- Stationary contact of one breaker pole: it carries 100 A all day and takes the arc at each opening.
- Datum: its centre on the copper conductor below. The conductor is 13 wide there and flat from 4.1 on the pivot's side to 8 on the other.
- Moving tip: silvered tungsten-copper, 5 wide and 7 long, centred on the datum. It closes flat, 1.5 above the conductor, and can stray 0.9 sideways.
- Contact force is 10 N. The contact spring follows up to 1.4 mm of wear, both tips together.
- The joint to the conductor must carry the full current and survive the arc's heat.
- 10,000 operations, 300,000 pieces a year.

With only 10 N on the contact, the face needs a metal that stays conductive, which means silver. Nickel in it resists wear and the arc. I avoid silver with metal oxides, because braze does not wet it without an extra backing, and this tip is brazed straight onto the copper.

It is pressed from powder and sintered as a plain pad, 6 x 7 x 1.5, with 0.5 corner radii.

The width is 1 more than the moving tip's. A stray of 0.5 therefore costs no contact area, and at the full 0.9 there is still 4.6 of the 5 mm in touch. The length matches the moving tip and ends 0.6 before the conductor's bend, so the whole underside lies on flat copper.

The 1.5 thickness brings the face to the contact plane. It also exceeds the 1.4 of wear that the spring can follow, so the contact force fades before the silver is worn through.

The model, in CadQuery:

```python
"""Fixed tip."""

import cadquery as cq

FIXED_TIP = cq.Vector(6, 7, 1.5)

size = FIXED_TIP

tip = (
    cq.Workplane("XY")
    .box(size.x, size.y, size.z, centered=(True, True, False))
    .edges("|Z")
    .fillet(0.5)
)

result = tip
```
